- Holds the upright rod of a mower's trailing caster, so that it swivels freely.
- Datum: swivel axis, at the feet of three chassis bosses; plus is up. The bosses stand on a 48 mm circle, 120° apart, and take 4.8 mm screws.
- Rod: 8 mm, straight from -20 upward. Its end bears on the chassis, which takes the vertical load.
- Two flanged plastic bushes guide it: 12 mm seat, 8 mm long, flange 1.5 mm thick. Outside each flange, allow 1.5 mm for play and a retaining ring.
- The chassis comes down to +11 round the rod's end.
- Wheel load: 30 N upward, 28 mm behind the axis, and 10 N of drag at the ground, 114 mm below the datum.
- Wet, gritty, -10 to 50 °C; 40,000 needed yearly.

The bushes see a tilting moment, so they should stand well apart. The holder runs from -16.8 to +6, which leaves at least 3 mm at each end for flange, play and ring. The bushes' middles are then 14.8 mm apart.

About the lower bush the moment is 30 × 28 + 10 × 101 = 1,850 N·mm. That puts 125 N on the upper bush and 135 N on the lower, or 135 / (12 × 8) = 1.4 MPa on its seat. Moulded PA6-GF30 carries this easily and stands knocks.

The tube's wall is 2.7 mm at its ends. A 3 mm plate with three ears meets the bosses, and three braces under it carry the moment from the long lower end of the tube to the screws. The bore narrows to a waist between the seats, where the mould's two core pins meet, so any flash stays clear of the bushes.

The part in OpenSCAD (millimetres):

```openscad
// Caster holder, about its swivel axis. Heights are above the ground: the brief's datum, at the bosses' feet, is z = 114.

$fn = 96;
eps = 0.01;

DRAFT = 1;
BIG_CLEAR = 5.3;

low = 97.2;
high = 120;
plate_low = 111;
plate_high = 114;
HOLDER_SCREW_R = 24;
BUSH = [12, 8, 16, 1.5];  // bush: seat, length, flange, its thickness
HOLDER_WAIST = (low + high) / 2;
r = BUSH[0] / 2;
arms = [-90, 30, 150];

// A disc with a round ear at each screw, on an arm whose root is neck wide.
module lobed(radius, lobe, neck) {
    reach = HOLDER_SCREW_R + lobe;
    round_r = lobe - 0.5;
    circle(radius);
    for (a = arms)
        rotate(a)
            offset(r = round_r) offset(delta = -round_r)
                polygon([[0, -neck / 2], [reach, -lobe], [reach, lobe], [0, neck / 2]]);
}

// The bush housing, drafted both ways from the plate.
module post() {
    tip_r = r + 2.7;
    rotate_extrude()
        polygon([
            [0, low],
            [tip_r, low],
            [tip_r + (plate_low - low) * tan(DRAFT), plate_low],
            [tip_r + (high - plate_high) * tan(DRAFT), plate_high],
            [tip_r, high],
            [0, high]
        ]);
}

// A drafted rib along x, thick at its tip.
module rib(thick, draft = 0.6) {
    tip = thick / 2;
    root = tip + (plate_high - low) * tan(draft);
    translate([-2, 0, 0])
        rotate([90, 0, 90])
            linear_extrude(24)
                polygon([[-tip, low], [tip, low], [root, plate_high], [-root, plate_high]]);
}

module brace() {
    intersection() {
        translate([0, 1.4, 0])
            rotate([90, 0, 0])
                linear_extrude(2.8)
                    polygon([
                        [0, low + 1],
                        [r + 3, low + 1],
                        [18, plate_low],
                        [18, plate_low + eps],
                        [0, plate_low + eps]
                    ]);
        rib(2);
    }
}

// Bush seats at both ends, with lead-ins and a narrow waist between them.
module bush_bore() {
    rotate_extrude()
        polygon([
            [0, low - eps],
            [r + 0.4, low - eps],
            [r + 0.4, low],
            [r, low + 0.6],
            [r, low + BUSH[1] + 0.5],
            [r - 0.8, low + BUSH[1] + 0.5],
            [r - 0.9, HOLDER_WAIST],
            [r - 0.8, high - BUSH[1] - 0.5],
            [r, high - BUSH[1] - 0.5],
            [r, high - 0.6],
            [r + 0.4, high],
            [r + 0.4, high + eps],
            [0, high + eps]
        ]);
}

difference() {
    union() {
        translate([0, 0, plate_low])
            linear_extrude(plate_high - plate_low)
                lobed(14, 6.5, 24);
        post();
        for (a = arms)
            rotate(a) brace();
    }
    bush_bore();
    for (a = arms)
        rotate(a)
            translate([HOLDER_SCREW_R, 0, plate_low - eps])
                cylinder(d = BIG_CLEAR, h = plate_high - plate_low + 2 * eps);
}
```
